- Eight posts in each transfer cart carry four overhanging support plates, two posts to a plate; 240 a year.
- Each post stands between a 10 mm foot plate, 60 mm wide, and a flat tie, 40 mm above it. The tie reaches 20 mm inward from the posts' axis, and further outward.
- Two M10 screws come up from below through the base and foot, on the line of the two posts and 20 mm apart. They reach 15 mm past the foot's top.
- Load: 4 kN down at the plate's outer end, 320 mm from the posts, at right angles to the line that joins them. One post may take two thirds of it.
- Dry indoor use; many load cycles.

Bending decides the section, since the plate overhangs its posts by 320 mm. Two thirds of 4 kN x 320 mm puts 853 N m into one post. A solid bar of 30 x 45 mm, with the 30 mm along the overhang, has 45 x 30²/6 = 6,750 mm³ and sees 126 MPa. S355 bears that with room to spare as a steady load, but a stronger steel does not help a weld under repeated load.

The many load cycles decide the shape of the post's top. With a square end, the ledge under the tie takes a 5 mm fillet at most, with a throat of 3.5 mm. Round the post it has 3.5 x (45 x 30 + 30²/3) = 5,775 mm³ and sees 148 MPa. Fillet welds of this kind are rated at 36 MPa for two million cycles, so it lasts about 29,000 full loads: four years at 30 a working day. So the top has a bevel 14 mm deep from each 45 mm edge, and is welded through to the tie. The tie lies on the 2 mm land between the bevels; once one side is welded, the root is ground clean from the other before that is filled. The joint is then rated at 71 MPa and bears about 360,000 loads at 126 MPa. On the foot there is room for fillets of 10 mm along the 45 mm sides and 7 mm along the others, which bear about 200,000 even without the screws' help.

The 30 mm depth leaves a ledge for the welds' edges on both sides: at least 5 mm under the tie and 15 mm on the foot. The 45 mm width holds both screws side by side.

The post is sawn to 40 mm and bevelled from 26 mm up, above the threads. Its two M10 threads are 18 mm deep, more than the 15 mm the screws use, and lie on the bending axis, where they cost almost no strength. They are cut through the foot after welding, so the holes line up. The screws then draw the post itself down, and the foot's weld does not carry the load alone.

The model, in build123d:

```python
"""Support post."""

from build123d import *

PITCH = {3: 0.5, 4: 0.7, 5: 0.8, 6: 1, 8: 1.25, 10: 1.5, 12: 1.75}
CORE = {3: 2.5, 4: 3.3, 5: 4.2, 6: 5, 8: 6.8, 10: 8.5, 12: 10.2}
THREAD_DEPTH = {5: 13, 8: 18, 10: 18}
PLATFORM_Z = 540
BLOCK = (90, 45, 45)
FIXTURE_T = 10
FIXTURE_Z = PLATFORM_Z + BLOCK[2] + FIXTURE_T
TABLE_T = 10
TABLE_Z = 680
RAIL_H = 25
RAIL_Z = TABLE_Z - TABLE_T - RAIL_H
POST = (30, 45)
POST_BEVEL = 14  # for a weld through to the tie, which lies on the land of 2 between the bevels
FOOT = (60, 270, 10)
POST_HOLES = [(0, -10), (0, 10)]  # the screws pass the foot and draw each post down on it
UP = (Align.CENTER, Align.CENTER, Align.MIN)
DOWN = (Align.CENTER, Align.CENTER, Align.MAX)


def drilled(plane, points, diameter, depth):
    """Holes that go from a plane into the open part, against the plane's normal."""
    with Locations(plane), Locations(*points):
        Cylinder(diameter / 2, depth, align=DOWN, mode=Mode.SUBTRACT)


def tapped(plane, points, size, depth):
    drilled(plane, points, size, depth)
    drilled(plane, points, CORE[size], depth + 3 * PITCH[size])


def under(z):
    return Plane((0, 0, z), x_dir=(1, 0, 0), z_dir=(0, 0, -1))


POST_H = RAIL_Z - FIXTURE_Z - FOOT[2]

with BuildPart() as post:
    Box(*POST, POST_H, align=UP)
    chamfer(post.edges().filter_by(Axis.Y).group_by(Axis.Z)[-1], POST_BEVEL)
    tapped(under(0), POST_HOLES, 10, THREAD_DEPTH[10])

result = post.part
```
